A foot pedal works a hydraulic pump through a rocker. This part is the rocker's upright: it joins two side plates at the bottom to the sleeve in which the pedal folds. Datum: the rocker's pivot axis, with the pedal at rest.

- Side plates: parallel, inner faces 31.75 mm apart, reaching 62 mm above the pivot.
- Between them turns a roller, 24 mm in diameter, centred 24 mm behind and 18 mm above the pivot.
- Sleeve: 34.9 mm outside diameter, parallel to the pivot, centred 10 mm behind and 130 mm above it.
- A fixed tube stands 19.8 mm ahead of the pivot and must not be touched.
- Worst load: a foot pressing with 700 N, up to 355 mm to the side of the part's upper end.
- All joints permanent, all neighbours structural steel.
- 2,000 a year.

The foot bends this part with 700 N × 355 mm = 248 N·m, and the joints must be welded, so I turn it from S355 bar.

The lower 60 mm is 31.75 mm in diameter. That fills the space between the side plates, so they lie against it without packing and are welded along it. It starts 33 mm above the pivot, 3 mm over the roller's top, and overlaps the plates by 29 mm. Its front stays about 14 mm clear of the fixed tube.

Above a chamfered shoulder it narrows to 25.4 mm. The sleeve is only 34.9 mm in diameter, and the narrower neck leaves room on its flanks for a weld. This is the weakest section: 248,000 / 1,609 = 154 MPa, less than half of yield. The top is notched to the sleeve's radius, so the sleeve sits in a saddle that sets its height and squares it for welding. It can still slide along its own axis and turn about it, so a jig must hold it there.

CAD program (CadQuery, mm):

```python
"""Rocker stem.

The origin is the centre of its lower end, 33 mm above the rocker's pivot and
10 mm behind it. z points up, and the sleeve lies along y.
PIVOT_Z and FOLD_Z are the heights of pivot and sleeve above the floor.
"""

import cadquery as cq

PIVOT_Z = 215
STEM_Z = 33
STEM_D = 31.75
STEM_L = 60
STEM_NECK = 25.4
FOLD_Z = 345
STEM_TOP = FOLD_Z - PIVOT_Z - STEM_Z
SEAT_D = 34.925

seat = (
    cq.Workplane("XZ", origin=(0, 0, STEM_TOP))
    .circle(SEAT_D / 2)
    .extrude(50, both=True)
)

result = (
    cq.Workplane("XY")
    .circle(STEM_D / 2)
    .extrude(STEM_L)
    .faces(">Z")
    .edges()
    .chamfer(1.5)
    .faces(">Z")
    .workplane()
    .circle(STEM_NECK / 2)
    .extrude(STEM_TOP - 13 - STEM_L)
    .cut(seat)
)
```
